- Closes the back of an electronics box that stands near an infant, and lets its cooling air through.
- Frame: x from the machine's middle, height from the lower deck's top. The wall's inner face is the depth datum.
- Decks: 60 mm apart, the lower 2 mm thick, the upper 3 mm. Both have slots of 20.4 × 3.4 mm at x = −62 and 60.
- Left: a side wall's outer face at x = −102. Right: a hexagonal post, whose nearest point is at x = 119.8.
- Three computers at x = −62, −1 and 60. Their memory cards are 11 mm wide and lie at height 9. They reach 2 mm beyond the datum, and are changed from outside.
- Heat: 18 W; a 40 mm fan moves the air.
- No opening may take an infant's finger.
- Ten a year.

The wall carries no load, so 3 mm acrylic is enough. The laser cuts outline, tabs and openings in one pass and leaves a smooth edge.

Two tabs on each long edge, 20 mm long, enter the decks' slots and locate the wall without screws. They reach 2.6 mm beyond each inner deck face. The body is 59.6 mm high, so the upper deck rests on its posts and not on the wall. It runs from x = −102 to 119, just clear of the corner post.

For the air there are 17 upright slots, 4 × 30 mm at a pitch of 10. Together they open about 1,980 mm², well over twice the ring that a 40 mm fan blows through, so the wall doesn't throttle it. At 4 mm they are too narrow for a finger, and 6 mm of acrylic stays between them.

Below each computer's middle, a window of 18 × 7 mm at height 8.5 gives access to the card. At 7 mm high it could take an infant's fingertip: there the wall falls short of the brief, and needs a cover.

The part in CadQuery (millimetres):

```python
"""Rear wall, lying flat: z = 0 is its outer face, and its inner face, the depth datum, is at z = 3."""

import cadquery as cq

DECK_T = 3
BAY_H = 60
BOARD_LIFT = 10
COMPUTERS = [(x, 470) for x in (-62, -1, 60)]
CARD_WINDOW = (18, 7)
BATTERY_WALL_X = -102
REAR_WALL = (BATTERY_WALL_X, 119)
REAR_TABS = (-62, 60)
TAB_L = 20
TAB_PLAY = 0.4
VENT, VENT_PITCH, VENTS = (4, 30), 10, 17


def box_wall(span, tabs):
    """A wall that lies flat: x along it, y up from the base deck."""
    return (
        cq.Workplane("XY")
        .moveTo(span[0], 0)
        .rect(span[1] - span[0], BAY_H - TAB_PLAY, centered=False)
        .extrude(DECK_T)
        .pushPoints([(x, BAY_H / 2) for x in tabs])
        .rect(TAB_L, BAY_H + 2 * (DECK_T - TAB_PLAY))
        .extrude(DECK_T)
    )


vents = (
    cq.Workplane("XY", origin=(0, BAY_H / 2, 0))
    .rarray(VENT_PITCH, 1, VENTS, 1)
    .slot2D(VENT[1], VENT[0], 90)
    .extrude(DECK_T)
)

card_windows = (
    cq.Workplane("XY")
    .pushPoints([(x, BOARD_LIFT - 1.5) for x, _ in COMPUTERS])
    .rect(*CARD_WINDOW)
    .extrude(DECK_T)
    .edges("|Z")
    .fillet(2)
)

result = box_wall(REAR_WALL, REAR_TABS).cut(vents).cut(card_windows)
```
